On the side of a robot's elbow, a sleeve with two 9 mm cables and two 8 mm air lines has to turn from the upper arm into the elbow. Design the housing that covers this turn.

Datum: centre of the elbow's flat seat, 124 mm in diameter, with a 40 × 44 mm opening. Four M5 screws come from inside the elbow at (±28 along the forearm, ±15 up) and reach 10 mm into your part. A 0.85 mm gasket lies between.

The sleeve arrives from below. Its gland has an M32 × 1.5 thread, 9 mm long, and a 36 mm hexagon. The gland's centre is about 54 mm below the datum, 10 to its rear and 60 out from the seat. Its axis leans 11° to the rear and 13° outward.

Keep within 100 mm of the seat. The sleeve tugs lightly as the elbow swings; expect knocks and coolant. 300 a year.

The part is a hollow shell with a slanted, threaded inlet, and it must survive knocks. At 300 a year a cored sand casting in A356 gives that without an expensive tool; paint protects it.

The hood is a flat-topped crown, 90 mm high and 122 wide, with walls of about 5 mm that thin to 4 on the slanting flanks beside the inlet, which sand still casts. A plane cuts its lower end square to the sleeve, so the gland seats on a flat face, spot-faced to 44 mm for the 36 mm hexagon. The wall there is 9 mm thick as cast and 7.5 after facing, which gives the gland's thread five turns.

The foot is a 12 mm floor. The four M5 screws get 10 mm of thread, twice their diameter, which suits aluminium, and no screw shows outside. An opening of 40 × 76 mm in the floor passes the lines and also carries the core.

Machining is short: the joint face with its four threads, then the inlet on an angle plate.

The part in CadQuery (millimetres):

```python
"""Cable hood, on its joint face, which the gasket holds 0.85 off the elbow's seat. Z points out from the seat, and X up and 11 degrees forward, away from the inlet."""

import math
import cadquery as cq

STOCK = 3  # on cast faces that are machined
DRAFT = 1.5
GLAND_M = 32


def section(z, u0, u1, v0, v1, n0, n1, mid, spans=16):
    """The outline across Z at z: u0 to u1 on the parting, v0 to v1 along the pull, deepest at u = mid. n0, n1: how full its two sides are (2 an ellipse, 6 nearly square)."""
    edges, slope = [], math.tan(math.radians(DRAFT + 0.5))
    for high in (v1, v0):
        fine, leans = [], [slope * abs(high) * min(max(n - 2, 0) * 2, 1) for n in (n1, n0)]
        for k in range(401):
            c, s = math.cos(k * math.pi / 400), math.sin(k * math.pi / 400)
            n, reach, lean = (n1, u1 - mid, leans[0]) if c > 0 else (n0, mid - u0, leans[1])
            rise = abs(s) ** (2 / n) if 0 < k < 400 else 0
            fine.append(cq.Vector(mid + (reach - lean * rise) * math.copysign(abs(c) ** (2 / n), c), high * rise, z))
        run = [0]
        for a, b in zip(fine, fine[1:]):
            run.append(run[-1] + (b - a).Length)
        points, i = [fine[0]], 0
        for k in range(1, spans):
            s = run[-1] * k / spans
            while run[i + 1] <= s:
                i += 1
            points.append(fine[i] + (fine[i + 1] - fine[i]) * ((s - run[i]) / (run[i + 1] - run[i])))
        points.append(fine[-1])
        ways = [cq.Vector(-lean, way * high, 0).normalized() * (run[-1] / spans) for way, lean in zip((1, -1), leans)]
        edges.append(cq.Edge.makeSpline(points, tangents=ways, parameters=list(range(spans + 1)), scale=False))
    return cq.Wire.assembleEdges(edges)


def even(rows, count):
    """Rows at even steps, on curves that pass through the given ones and never overshoot them."""
    steps = [math.hypot(b[0] - a[0], max(abs(v - u) for u, v in zip(a[1:5], b[1:5]))) for a, b in zip(rows, rows[1:])]
    rates = [[(v - u) / h for u, v in zip(a, b)] for a, b, h in zip(rows, rows[1:], steps)]
    slopes = [rates[0], *([2 * p * q / (p + q) if p * q > 0 else 0 for p, q in zip(a, b)] for a, b in zip(rates, rates[1:])), rates[-1]]
    out = []
    for i in range(count):
        s, k = i * sum(steps) / (count - 1), 0
        while k < len(steps) - 1 and s > steps[k]:
            s, k = s - steps[k], k + 1
        t, h = s / steps[k], steps[k]
        out.append([(1 + 2 * t) * (1 - t) ** 2 * a + t * (1 - t) ** 2 * h * p + t * t * (3 - 2 * t) * b + t * t * (t - 1) * h * q
                    for a, b, p, q in zip(rows[k], rows[k + 1], slopes[k], slopes[k + 1])])
    return out


def dome(base, high, full, wall=0, below=0):
    """A crown on the XY plane over base = (u0, u1, half width, n0, n1, mid), u along X; full: 2 an ellipse in profile, 5 flat-topped."""
    u0, u1, half, n0, n1, mid = base
    centre, rows = (u0 + u1) / 2, []
    for angle in (0, 2, 6, 12, 20, 30, 42, 54, 65, 74, 81, 86):
        h = math.sin(math.radians(angle)) ** (2 / full)
        f = math.cos(math.radians(angle)) ** (2 / full) * (1 - 0.05 * h * high / half)
        rows.append((h * (high - wall), centre + (u0 + wall - centre) * f, centre + (u1 - wall - centre) * f, (wall - half) * f, (half - wall) * f, n0, n1, centre + (mid - centre) * f))
    if below:
        foot = (-below, rows[0][1] - below / 20, rows[0][2] + below / 20, rows[0][3] - below / 20, rows[0][4] + below / 20, *rows[0][5:])
        rows = [foot, *rows]
    return cq.Workplane(obj=cq.Solid.makeLoft([section(*row) for row in even(rows, 18)]))


HOOD_TURN = 11
COVER_WALL = 4.5
HOOD_HIGH, HOOD_BASE = 90, (-90, 56, 61, 1.3, 2.5, 4)
SPOUT_LEAN = 13
SPOUT = cq.Plane(origin=(-56, 0, 60), xDir=(0, 1, 0),
                 normal=(-math.cos(math.radians(SPOUT_LEAN)), 0, math.sin(math.radians(SPOUT_LEAN))))
SPOUT_FACE, SPOUT_WALL = -1.5, 9  # the face's offset from SPOUT


def hood_outside():
    return (
        dome(HOOD_BASE, HOOD_HIGH, 6, below=STOCK)
        .cut(cq.Workplane(SPOUT).rect(180, 300).extrude(60))
    )


def hood_room():
    passage = (
        cq.Workplane("XY", origin=(0, 0, -12))
        .rect(40, 76)
        .extrude(28)
        .edges("|Z")
        .fillet(12)
        .rotate((0, 0, 0), (0, 0, 1), HOOD_TURN - 90)
    )
    return (
        dome(HOOD_BASE, HOOD_HIGH, 6, COVER_WALL + 0.5)
        .cut(cq.Workplane(SPOUT).workplane(offset=-SPOUT_WALL).rect(180, 300).extrude(SPOUT_WALL + 60))
        .cut(cq.Workplane("XY", origin=(0, 0, -5)).circle(100).extrude(17))
        .union(passage)
    )


# Joint face
joint_face = cq.Workplane("XY").rect(280, 260).extrude(-(STOCK + 3))

# Hood screw
hood_screws = (
    cq.Workplane("XY", origin=(0, 0, -0.2))
    .rect(56, 30, forConstruction=True)
    .vertices()
    .circle(5 / 2)
    .extrude(13.2)
    .rotate((0, 0, 0), (0, 0, 1), HOOD_TURN - 90)
)

# Conduit inlet face
inlet_face = cq.Workplane(SPOUT).workplane(offset=SPOUT_FACE).circle(44 / 2).extrude(3)

# Conduit gland
gland = (
    cq.Workplane(SPOUT)
    .workplane(offset=SPOUT_FACE - SPOUT_WALL)
    .circle(GLAND_M / 2)
    .extrude(SPOUT_WALL + 0.2)
)

result = (
    hood_outside()
    .cut(hood_room())
    .cut(joint_face)
    .cut(hood_screws)
    .cut(inlet_face)
    .cut(gland)
)
```
